- A patient in a walking trainer rests the forearm on this part while holding a grip; there is one on each side of the machine.
- It lies on a flat aluminium plate, 275 long and 85 wide with round ends. Datum: the plate's centre, top face. No screw stands above that face.
- The plate's edge must not be felt by an arm that slides off sideways.
- The grip's rear face is 227 ahead of the datum. Keep 60 of that free for the hand.
- Load: up to 500 N, pressed down through the forearm when the patient stands up.
- Sweat, and disinfectant wipes after every patient. No open seams or pores on top.
- One shape should serve left and right. 300 a year.

Wiping decides the material. Foam under sewn cloth has seams that take up liquid, so this is self-skinned foam, moulded in one piece with a closed surface and nothing to sew.

The pad is 285 × 95, which is 5 over the plate all round, so the arm meets foam before metal. Its front end lies 142.5 ahead of the datum and leaves 84 for the hand. It is 28 thick, and the top edge is rounded by 12.6, so a forearm rolling off finds no ridge.

The mould parts 10 above the plate, at the widest line. The sides lean in by 3° above and below it, so both halves release. The upper part is 1 narrower on each side, which turns the parting line into a deliberate small step. The lower edge is rounded by 4.5, which leaves a flat underside the size of the plate for the adhesive. The shape is symmetrical, so one mould makes both sides.

The part in FreeCAD (millimetres):

```python
"""Arm pad."""

import math

import FreeCAD as App
import Part
from FreeCAD import Vector

ARM_PAD = (95, 285, 28, 46)
ARM_PAD_SEAM = 10
TAPER = math.tan(math.radians(3))


def rounded_rectangle(width, length, radius, z):
    """A centred rectangle with round corners, as a wire at height z."""
    x, y = width / 2, length / 2
    cx, cy = x - radius, y - radius
    up = Vector(0, 0, 1)
    return Part.Wire([
        Part.makeLine(Vector(x, -cy, z), Vector(x, cy, z)),
        Part.makeCircle(radius, Vector(cx, cy, z), up, 0, 90),
        Part.makeLine(Vector(cx, y, z), Vector(-cx, y, z)),
        Part.makeCircle(radius, Vector(-cx, cy, z), up, 90, 180),
        Part.makeLine(Vector(-x, cy, z), Vector(-x, -cy, z)),
        Part.makeCircle(radius, Vector(-cx, -cy, z), up, 180, 270),
        Part.makeLine(Vector(-cx, -y, z), Vector(cx, -y, z)),
        Part.makeCircle(radius, Vector(cx, -cy, z), up, 270, 360),
    ])


def edges_at(shape, z):
    """The edges that lie at height z."""
    return [e for e in shape.Edges if abs(e.CenterOfMass.z - z) < 1e-3]


def cushion(width, length, thickness, radius, inset=0):
    """A block with a flat back and a rounded top edge; inset would make it smaller, and stays 0 here."""
    width, length, radius = width - 2 * inset, length - 2 * inset, radius - inset
    height = thickness - inset
    draft = height * TAPER
    pad = Part.makeLoft([
        rounded_rectangle(width, length, radius, 0),
        rounded_rectangle(width - 2 * draft, length - 2 * draft, radius - draft, height),
    ], True, True)
    return pad.makeFillet(0.7 * thickness - inset, edges_at(pad, height))


(width, length, thickness, radius), step = ARM_PAD, 1
draft = ARM_PAD_SEAM * TAPER
pad = Part.makeLoft([
    rounded_rectangle(width - 2 * draft, length - 2 * draft, radius - draft, 0),
    rounded_rectangle(width, length, radius, ARM_PAD_SEAM),
], True, True)
pad = pad.makeFillet(4.5, edges_at(pad, 0))
top = cushion(width - 2 * step, length - 2 * step, thickness - ARM_PAD_SEAM, radius - step)
pad = pad.fuse(top.translated(Vector(0, 0, ARM_PAD_SEAM))).removeSplitter()

result = pad
Part.show(result)
```
